The overhead yoke of a fall guard has two arms of steel tube. Near the end of each arm an eye bolt carries the hook that catches the wearer. We need the piece that the eye bolt screws into. It should also close the tube's open end.

From the end of the tube: the tube is 32 mm outside with a 3 mm wall. The eye bolt comes from below through a 9 mm hole, 20 mm in. Its stem is M8 and 20 mm long, and its collar seats on the outside of the tube. A foam sleeve, 41 mm outside, covers the arm up to its end.

The pull is 1.2 kN straight down, and the hook swings a little. People lean on the arms, so the end must feel smooth. 20 a year; the fitter has only spanners.

The tube's 3 mm wall would hold just over two turns of M8, so the thread belongs in a solid plug. A shank of 25.7 mm slides into the 26 mm bore. The eye bolt's stem gets almost 17 mm of thread in it.

As the bolt is tightened, it draws the plug down onto the bottom of the bore and clamps the wall between plug and collar. The 1.2 kN is then spread along the shank and not hung on the edge of the hole. The shank is 40 mm long, with the thread in its middle, so it bears equally on both sides. The same bolt keeps the plug in, without weld or pin. It goes in with thread lock, as the swinging hook could otherwise work it loose and let the wearer fall.

The thread goes right through, so the plug can be fitted either way up.

A cap 36 mm wide and 3 mm thick covers the tube's end. It stays inside the 41 mm of the foam, and its rim is chamfered by 1 mm.

Mild steel is ample. It is turned from bar, and the cross thread is cut in a jig.

The part in CadQuery (millimetres):

```python
"""Yoke plug. Closes the arm and takes the eye bolt's thread.

The tube's end is at z = 0, and z points out of the arm; the eye bolt goes in along y.
"""

import cadquery as cq

TUBE_D = 32
YOKE_WALL = 3
YOKE_PLUG_L = 40
YOKE_EYE = 20

plug = (
    cq.Workplane("XY")
    .circle(TUBE_D / 2 - YOKE_WALL - 0.15)
    .extrude(-YOKE_PLUG_L)
    .faces("<Z")
    .edges()
    .chamfer(1)
)
head = cq.Workplane("XY").circle(TUBE_D / 2 + 2).extrude(3).faces(">Z").edges().chamfer(1)
eye = cq.Workplane("XZ", origin=(0, 0, -YOKE_EYE)).circle(4).extrude(TUBE_D / 2, both=True)

result = plug.union(head).cut(eye)
```
